Between a stiff plate and the fabric wrap on the back of a patient's hand and wrist, a cushion has to fill a 6 mm gap and spread the pressure. In mm from the hand's origin at the knuckles, x forward, the plate ends at x -152 with a half width of 20, and widens from 21 at x -100 to 29 at x -92 and more further forward; under it run two ribs 4.5 deep, from x -115 forward at y 8 to 16 on either side, and further ribs begin at x -53, or at x -58 beyond y 28. Two 10 mm posts at (-146, ±7) pass through the gap to clamp the wrap to a 3 mm stiffener inside it, which has a 2 mm foam liner toward the hand; two more posts do so at (-21, ±12). The finger drives rock the plate with up to 2.9 N·m; 100 pads a year.

The pad is flat, so it is cut from 6 mm foam sheet and needs no shaping. The gap is even but for the pad's outer edges, where the wrap rounds off and leaves up to 1.7 mm free under the foam.

It runs from x -162 to x -54. At the rear it stands 10 mm beyond the plate and 2 mm beyond each side, so the plate's rear edge can't press into the wrap when the drives rock it.

The two ribs would crush the foam to 1.5 mm and bear on the hand through the stiffener. A channel 32.6 mm wide, open to the front, takes both with 0.3 mm to spare on each side. In it the ribs stand 1.5 mm clear of the wrap; if they come down on it, the stiffener spreads their load. That leaves two legs beside them, which widen to a half width of 27 mm. The front ends stop 1 mm short of the next ribs.

Two 10.4 mm holes let the posts through, so they clamp the wrap without squeezing the foam.

The part in CadQuery (millimetres):

```python
"""Dorsal pad."""

import cadquery as cq

PLATE_BOTTOM = -17.5
PAD_T, PAD_PLAN = 6, [(-162, 22, 5), (-100, 22, 30), (-54, 27, 2), (-54, 16.3, 2), (-115.3, 16.3)]
WRAP_TOP = PLATE_BOTTOM - PAD_T
WRAP_SCREWS = [(-146, 7), (-146, -7), (-21, 12), (-21, -12)]
WRAP_POST_D = 10


def symmetric(half):
    """Corners on the +y side, and their mirror images."""
    return half + [(x, -y, *r) for x, y, *r in reversed(half)]


corners = symmetric(PAD_PLAN)

pad = (
    cq.Workplane("XY", origin=(0, 0, WRAP_TOP))
    .polyline([c[:2] for c in corners])
    .close()
    .extrude(PAD_T)
)
for x, y, *radius in corners:
    if radius:
        corner = cq.selectors.NearestToPointSelector((x, y, WRAP_TOP + PAD_T / 2))
        pad = pad.edges("|Z").edges(corner).fillet(radius[0])

pad = (
    pad.faces(">Z")
    .workplane(origin=(0, 0, 0))
    .pushPoints(WRAP_SCREWS[:2])
    .hole(WRAP_POST_D + 0.4)
)

result = pad
```
